An obstacle radar has to stand upright on a thin deck and look straight out over its edge. Each spraying drone has two, one in the nose and one hung under the tail, so we need 2,000 brackets a year.

Put the datum on the deck's face, in the plane of the radar's back, midway across; y runs away from the view. The radar is 84 mm wide and 38 mm high and weighs 70 g. Its middle must be at z = 32. It has M3 threads in its back at x = ±37, z = 32, and its 4 mm lead leaves the back at the middle. The deck has 4.5 mm holes at x = ±20, y = 14. A frame bar stands on the deck from y = 30.

In a hard climb everything weighs as if gravity were 31 m/s². The tail bracket sits in the open, in spray.

The load is tiny: 0.07 kg x 31 m/s² = 2.2 N. What matters is holding the radar square to the deck, and a plain angle does that. I laser-cut it from 2 mm 5052-H32, bend it once and anodise it.

The upright is 86 mm wide, which leaves 6 mm from the middle of each M3 screw to the edge. It ends at z = 44, 12 mm above the screws. A 10 mm hole between them lets the lead straight out of the radar's back.

The foot reaches back 22 mm, so it stays 8 mm clear of the frame bar. Its bolt holes lie 12 mm behind the upright, outside the bend's 2 mm inner radius, so an M4 nut sits flat. The shape is symmetrical, and the same bracket works standing or hanging.

The model, in OpenSCAD:

```openscad
// Radar bracket.

$fn = 96;

CLEAR_3 = 3.4;
CLEAR_4 = 4.5;
SHEET_T = 2;
SHEET_R = 2;
RADAR_SCREW_X = 37;
RADAR_RISE = 32;
BRACKET_FOOT = 22;
BRACKET_SCREW = [20, 14];
SIDES = [-1, 1];
half = 43;
height = RADAR_RISE + 12;
eps = 0.01;

function arc(centre, r, start, end, steps = $fn / 4) =
    [for (i = [0:steps])
        let (a = start + (end - start) * i / steps)
        centre + r * [cos(a), sin(a)]];

// The section of the bent sheet, in (y, z).
module strip() {
    bend = SHEET_T + SHEET_R;
    polygon(concat(
        [[BRACKET_FOOT, 0], [BRACKET_FOOT, SHEET_T]],
        arc([bend, bend], SHEET_R, 270, 180),
        [[SHEET_T, height], [0, height]],
        arc([bend, bend], bend, 180, 270)
    ));
}

// A hole through the sheet, upwards from its outer face.
module hole(d) {
    translate([0, 0, -eps])
        cylinder(d = d, h = SHEET_T + 2 * eps);
}

difference() {
    rotate([90, 0, 90])
        linear_extrude(2 * half, center = true)
            strip();

    // Screws in the foot
    for (s = SIDES)
        translate([s * BRACKET_SCREW[0], BRACKET_SCREW[1], 0])
            hole(CLEAR_4);

    // Radar screws and the opening between them
    for (h = [[-RADAR_SCREW_X, CLEAR_3], [0, 10], [RADAR_SCREW_X, CLEAR_3]])
        translate([h[0], 0, RADAR_RISE])
            rotate([-90, 0, 0])
                hole(h[1]);
}
```
